Design the 410 V tube that draws ions from a 460 V anode and passes them on to a 2 x 3 mm slit, and that also keeps the anode in line, since nobody can adjust the beam later. Taking the lower face of a carrying disc, to which the tube is laser-tacked, as zero, the disc is 2.3 mm thick with a 5.2 mm bore and two M2 tapped holes 5.5 mm either side of the axis, which must stay vented; a locating plate with another 5.2 mm bore lies from 5.3 to 6.06 mm above, and a ceramic ring, 8.97 mm outside and 6 mm inside, has its top 2.3 mm below. The ring needs 0.1 mm of end play for heat growth, the anode's face inside it lies 4.9 mm below zero and wants at least 1 mm of vacuum, a knock brings 1.1 N sideways through the ring, and we build 600 a year.

Alignment rests on two fits, one in the plate and one in the ring. The neck is therefore turned from 304L bar with both pilots and the aperture cut in one chucking, so they run true to each other.

The stub is 5.17 mm across and 6.06 mm long, reaching through the disc to the top of the plate. The nose is 5.97 mm across. Both have 0.03 mm of play. The nose ends 3.4 mm below the disc, 1.5 mm from the anode's face.

A 4 mm bore clears the slit's 3.6 mm diagonal and leaves 0.58 mm of wall in the stub. There the knock gives 1.1 N x 3.4 mm / 8.7 mm³ = 0.4 MPa.

The 11.5 mm collar has its shoulder 2.2 mm below the disc, which gives the ring its 0.1 mm. Its 1.2 mm edge radius still leaves a 9.1 mm flat to back the whole ring. A 7.5 mm land holds the collar 0.5 mm off the disc; lying flat, it would cover more than half of each tapped hole.

The model, in build123d:

```python
"""Neck. Its stub is piloted in the extractor plate and its nose in the ring; the land vents the disc's tapped holes."""

from build123d import *

FIT = 0.03
RING_BORE = 6
RING_SEAT = 1.2
DISC_T = 2.3
NECK_D, NECK_H, NECK_R = 11.5, 2.2, 1.2
DISC_BORE, APERTURE, VENT_LAND_D, VENT_GAP = 5.2, 4, 7.5, 0.5
SPACER_H = 3
PLATE_T = 0.76
NECK_STUB_L = DISC_T + SPACER_H + PLATE_T
ON_BASE, HANGING = (Align.CENTER, Align.CENTER, Align.MIN), (Align.CENTER, Align.CENTER, Align.MAX)

with BuildPart() as neck:
    with Locations((0, 0, -NECK_H)):
        Cylinder(NECK_D / 2, NECK_H - VENT_GAP, align=ON_BASE)
        fillet(neck.edges().sort_by(Axis.Z)[0], NECK_R)
        Cylinder(VENT_LAND_D / 2, NECK_H, align=ON_BASE)
        Cylinder((RING_BORE - FIT) / 2, RING_SEAT, align=HANGING)
    Cylinder((DISC_BORE - FIT) / 2, NECK_STUB_L, align=ON_BASE)
    Hole(APERTURE / 2)

result = neck.part
```
